Give this cart wheel its running surface. The iron core is 175 mm in diameter and 65 mm wide, with 1.5 mm chamfers at both edges. The finished wheel must measure 200 mm, because the cart's software counts distance by it, and must stay within the core's width. It carries 3,000 N at up to 1.05 m/s on concrete and sheet flooring, crosses floor joints and door sills at an angle, and passes 128 N m at peak in either direction. Rental customers leave carts parked under load for days. The surface must not creep round the core or peel at its edges. It should wear slowly and leave no marks. Indoor use, 5 to 40 °C, some water and cleaning agents. 400 pieces a year.

Cast polyurethane rubber of about 92 Shore A suits this: hard enough to roll easily under 3,000 N, and tough against cuts. It is poured round the hot, blasted and primed core, so it bonds as it cures. It is then turned true to 200 mm, which the distance count needs.

The layer is 12.5 mm thick. It covers the 62 mm between the core's chamfers, so no thin lip hangs over an edge where peeling could start. Both outer edges have a 6 mm radius, because a square edge would chip on sills taken at an angle. That leaves 50 mm of flat and 3,000 / 50 = 60 N per millimetre of width.

The bond is loaded mainly over the patch that touches the floor, not all round the core. At peak, 128 / 0.1 = 1,280 N passes through the 50 mm of flat and a contact length of roughly 25 mm, for a layer pressed in by 0.8 mm. That is about 1 MPa of shear, and a sound bond of cast polyurethane to primed iron bears several times as much. Flat spots after long parking remain to be tested.

The model, in OpenSCAD:

```openscad
// Tread.

$fn = 200;

WHEEL_D = 200;
WHEEL_W = 65;
CORE_D = 175;
CORE_EDGE = 1.5;
TREAD_EDGE_R = 6;

low = CORE_EDGE;
high = WHEEL_W - CORE_EDGE;

// Half the section of the tread, as (radius, z).
module section() {
    edge_x = WHEEL_D / 2 - TREAD_EDGE_R;
    hull() {
        translate([CORE_D / 2, low])
            square([edge_x - CORE_D / 2, high - low]);
        for (z = [low + TREAD_EDGE_R, high - TREAD_EDGE_R])
            translate([edge_x, z])
                circle(r = TREAD_EDGE_R);
    }
}

rotate_extrude()
    section();
```
